Two cables enter the back of a robot motor through one window. Their plugs are already fitted and far larger than the cables. Two of these pieces together close the window after the plugs have gone through.

- Cables: 10 mm and 6 mm across, side by side along the window's length.
- Outer plate: 1.5 mm thick, window 27 × 17 mm with 1.5 mm corners.
- Inner wall: 3 mm thick, window on the same centre, 27.6 × 17.6 mm toward the plate and 0.5 mm smaller at its far side.
- Plate and wall are screwed together with 2 mm between them. A gasket in that gap leaves 29.8 × 19.8 mm free.
- It keeps out workshop dust, oil mist and splashes, and the cables must not chafe.
- Some motors are stored before they are wired and must stay closed until then.
- 20,000 pieces a year, both alike.

A plug can't pass a hole that seals on its cable, so the grommet is split along the line through both cable centres. Each piece is one half, symmetrical front to back; turned over, it makes the other half.

A flange 1.2 mm wider than the window all round lies between plate and wall. It is 2.4 mm thick in a 2 mm gap, so the screws squeeze it tight. On both sides a tapered bung enters the window; at its root it is 0.25 mm a side over the plate's. The whole is 7 mm thick, which gives the cables a soft bed.

The cable ways are 9.5 and 5.5 mm, 0.5 mm under the cables. A 1 mm skin across each keeps a stored motor shut, and is torn out when the cable is laid in. NBR stands oil and is simple to press in a two-part mould that opens at the middle of the flange.

The model, in FreeCAD:

```python
"""Exit grommet. One half of a split gland, whose flange the plate clamps. A skin shuts each cable's way until it is torn out."""

import math

import FreeCAD as App
import Part
from FreeCAD import Vector

SHALLOW_DRAFT = 5
EXIT_WINDOW = (27, 17, 1.5)  # width, height, corners; the harness passes it with its plugs on
EXIT_CABLES = [(-5.5, 9.5), (6.5, 5.5)]  # x and bore, for the 10 mm power cable and the 6 mm resolver cable
EXIT_FLANGE, EXIT_BUNG_L, EXIT_SKIN_T = (1.2, 2.4), 7, 1  # the grommet's flange: width, free thickness


def exit_window(grow=0, z=0):
    width, height, r = EXIT_WINDOW
    x, y = width / 2 - r, height / 2 - r
    corners = [(x, y, 0), (-x, y, 90), (-x, -y, 180), (x, -y, 270)]
    arcs = [Part.makeCircle(r + grow, Vector(cx, cy, z), Vector(0, 0, 1), a, a + 90) for cx, cy, a in corners]
    edges = []
    for i, arc in enumerate(arcs):
        following = arcs[(i + 1) % 4]
        start = arc.valueAt(arc.LastParameter)
        end = following.valueAt(following.FirstParameter)
        edges += [arc, Part.makeLine(start, end)]
    return Part.Wire(edges)


def drafted(grow, z0, z1, angle):
    """The window, laid at z0 and extruded up to z1; its sides lean in by the draft angle."""
    inset = (z1 - z0) * math.tan(math.radians(angle))
    return Part.makeLoft([exit_window(grow, z0), exit_window(grow - inset, z1)], True, True)


GROMMET_SQUEEZE = 0.25

width, thick = EXIT_FLANGE
half = Part.Face(exit_window(width)).extrude(Vector(0, 0, thick / 2))
half = half.fuse(drafted(GROMMET_SQUEEZE, thick / 2, EXIT_BUNG_L / 2, 2 * SHALLOW_DRAFT))
for x, d in EXIT_CABLES:
    half = half.cut(Part.makeCylinder(d / 2, EXIT_BUNG_L, Vector(x, 0, EXIT_SKIN_T / 2)))
half = half.fuse(half.mirror(Vector(0, 0, 0), Vector(0, 0, 1))).removeSplitter()

size = 2 * EXIT_WINDOW[0]
half = half.common(Part.makeBox(size, size, size, Vector(-size / 2, 0, -size / 2)))

result = half.removeSplitter()
Part.show(result)
```
